In our largest robot joint a slim crossed roller bearing, 130 × 146 × 8 mm, carries the output. Its outer ring must be clamped down on a shoulder in the aluminium housing.

Heights count from the bearing's upper face. The housing's bore is 146 mm at the bearing and opens to 149 mm at 8 mm up; the wall between is yours to shape. A seal ring begins at 8.5 mm. The outer ring covers diameters from 140 to 146 mm. The inner ring and a spacer on top of it turn with the output and reach 136 mm.

The arm tilts the bearing with up to 480 N m, to any side. The bearing drops in from above, and must come out for repair. Grease is present. We build 40 such joints a year.

Screws with washers would press at points and distort so thin a ring. A threaded ring presses all round, and fits in the 8 mm of height.

The thread is 148 × 1 mm. Its core in the housing, 147 mm, lets the 146 mm bearing pass, and it stays inside the 149 mm mouth. The first 2.5 mm of the nut is a plain nose of 145.5 mm, so it seats on the bearing before the thread runs out. The bore of 141 mm presses on the outer ring alone and clears the turning spacer by 2.5 mm.

Tilting pulls like 4 × 480 / 0.138 = 14 kN spread round the ring. Over 5.5 mm of thread that is about 11 MPa in shear.

It is turned from C45 tube, since aluminium on the housing's aluminium thread could gall. Four milled slots, 6 mm wide and 2 deep, take a peg socket.

Nothing in the nut's shape locks it, and as the arm tilts to and fro it could work loose and free the bearing. So at assembly both threads are wiped clean of grease, and get four drops of medium threadlocker, evenly spaced. Spread all round so large a thread, it would hold too fast for the shallow slots to undo it for repair.

The part in build123d (millimetres):

```python
"""Large ring nut."""

from build123d import *

X = Vector(1, 0, 0)
Z = Vector(0, 0, 1)


class Sizes:
    def __init__(self, name, **sizes):
        self.name = name
        vars(self).update(sizes)


class Module(Sizes):
    """A joint module. Its axis is z, toward the output; its side port looks along x."""

    def __init__(self, name, **sizes):
        super().__init__(name, **sizes)
        self.front = self.face - self.rim.band / 2 - SEAL_LIP - BAND_PLAY
        self.gear_end = self.front - self.gear_deep
        self.ledge = self.gear_end - CARRIER_T - CARRIER_PLAY
        self.stack_top = self.ledge - COIL_ROOM[0] - self.coil
        self.stack_seat = self.stack_top - self.stack
        self.floor = self.stack_seat - self.coil - COIL_ROOM[1]
        self.wall = self.floor - self.wall_t
        self.race = self.wall + RACE_SHOULDER
        self.retainer = self.race + BEARING_W
        self.board = self.wall - BOARD_AT
        self.tube_end = self.wall - TUBE_AT
        self.boss = self.board - BOARD_T - GUIDE_RISE - GUIDE_T - self.pillar


class ArmModule(Module):
    """Its gear is a component set of catalogue size. The output runs in a slim crossed roller bearing that lies round the gear's cup."""

    def __init__(self, name, **sizes):
        super().__init__(name, **sizes)
        self.seat = self.gear_end
        self.cup_end = self.seat + self.gear_t + self.cup
        self.out = self.front + OUTPUT_RISE
        self.tube_top = self.out - TUBE_LIP
        self.crossed_d = self.crossed + 2 * CROSSED_W
        self.crossed_top = self.front - FLANGE_DEPTH - RING_NUT_T
        self.crossed_seat = self.crossed_top - CROSSED_W
        self.nut_thread = self.crossed_d + 2 * NUT_PITCH
        self.mouth = self.nut_thread + 1


LARGE_RIM = Sizes("Large", d=140, neck=133, tip=5, band=22, pilot=112, dowel=6, screw=5)
BAND_PLAY = 0.5
LARGE_CLAMP = Sizes("Large clamp", rim=LARGE_RIM, d=161, bevel=(1, 1))
SEAL_LIP = 2
FLANGE_DEPTH = 5.5
OUTPUT_RISE = 1
TUBE_LIP = 2
CROSSED_W = 8
CROSSED_SHOULDER = 2.5
RING_NUT_T = 8
RING_NUT_NOSE = 2.5
RING_NUT_SLOT = (6, 2)
RACE_SHOULDER = 2
BEARING_W = 7
CARRIER_T = 9.4
CARRIER_PLAY = 0.1
COIL_ROOM = (1.5, 4)  # before and behind the windings
NUT_PITCH = 1
BOARD_AT = 16
BOARD_T = 1.6
TUBE_AT = 27.5
GUIDE_RISE = 12
GUIDE_T = 2
ARM_SET = Sizes("Arm", bearing=35, shaft_bore=28, tube=26, tube_wall=2, tube_bearing=(25, 32), sleeve=40, ring=50, magnet=(29, 44.5), pole=2, pin_r=36, pillar_r=47,
                retainer=(56, 63), tooth=(9, 3.5), bow=3.3, sway=2,
                board=104, notch_r=40, socket_r=41, motor_r=43, eye_r=45, eye=6.6, sink=(24, 25.5, 39, 50), sink_screw=(7, 45), grams=(11, 16, 3, 4))
LARGE = ArmModule(
    "Large", rim=LARGE_RIM, kit=ARM_SET, clamp=LARGE_CLAMP, face=104, port=96, barrel=(158, 148), rear=-80, branch=141, pillar=20,
    cap=156, cap_end=-97, skirt=-48, cap_round=14,
    bay=138, sleeve=140, sleeve_front=146, sleeve_bevel=10, wall_t=13, lead_r=46, strip=0.65, spring_grams=3.4,
    size=40, ratio=120, gear=118, gear_flange=135, gear_pcd=127, gear_screw=(24, 4, 25), gear_t=17, gear_deep=52.5, teeth_d=101.6, cam=(15, 20),
    cup=28.6, cup_boss=(32, 64, 8.5), cup_pcd=50, cup_screw=10, crossed=130, crossed_kn=25, output=126, output_pcd=98, output_screw=(5, 16),
    stator=115, stack=30, coil=6.5, air=87, rotor=72, slots=24, poles=28,
    rated=382, peak=802, speed=120, motor=5.1, amps=20, gear_grams=(850, 340, 510), crossed_grams=(70, 130), motor_grams=(830, 240, 430))


def eased(*points):
    """A turned outline of (diameter, z); a third number chamfers that corner."""
    out = []
    for k, (d, z, *size) in enumerate(points):
        if not size:
            out.append((d, z))
            continue
        for other in (points[k - 1], points[(k + 1) % len(points)]):
            way = Vector((other[0] - d) / 2, other[1] - z).normalized() * size[0]
            out.append((round(d + 2 * way.X, 3), round(z + way.Y, 3)))
    return out


def turn(outline, axis=Axis.Z, mode=Mode.ADD):
    """Revolves an outline of (diameter, length along the axis)."""
    across = -X if abs(axis.direction.Z) > 0.5 else Z
    with BuildSketch(Plane(axis.position, x_dir=across, z_dir=across.cross(axis.direction))) as half:
        Polygon(*[(d / 2, z) for d, z in outline], align=None)
    revolve(half.sketch, axis, mode=mode)


def ring_nut_outline(m):
    """Clamps the outer ring in the housing"""
    bore, nose = m.crossed_d - 2 * CROSSED_SHOULDER, m.crossed_d - 0.5
    return eased((bore, 0, 0.3), (nose, 0, 0.3), (nose, RING_NUT_NOSE), (m.nut_thread, RING_NUT_NOSE, 0.7), (m.nut_thread, RING_NUT_T), (bore, RING_NUT_T))


m = LARGE

wide, deep = RING_NUT_SLOT
with BuildPart() as nut:
    turn(ring_nut_outline(m))
    with BuildSketch(Plane.XY.offset(RING_NUT_T)):
        with PolarLocations(m.crossed_d / 2, 4):  # for a peg socket
            Rectangle(2 * CROSSED_W, wide)
    extrude(amount=-deep, mode=Mode.SUBTRACT)

result = nut.part
```
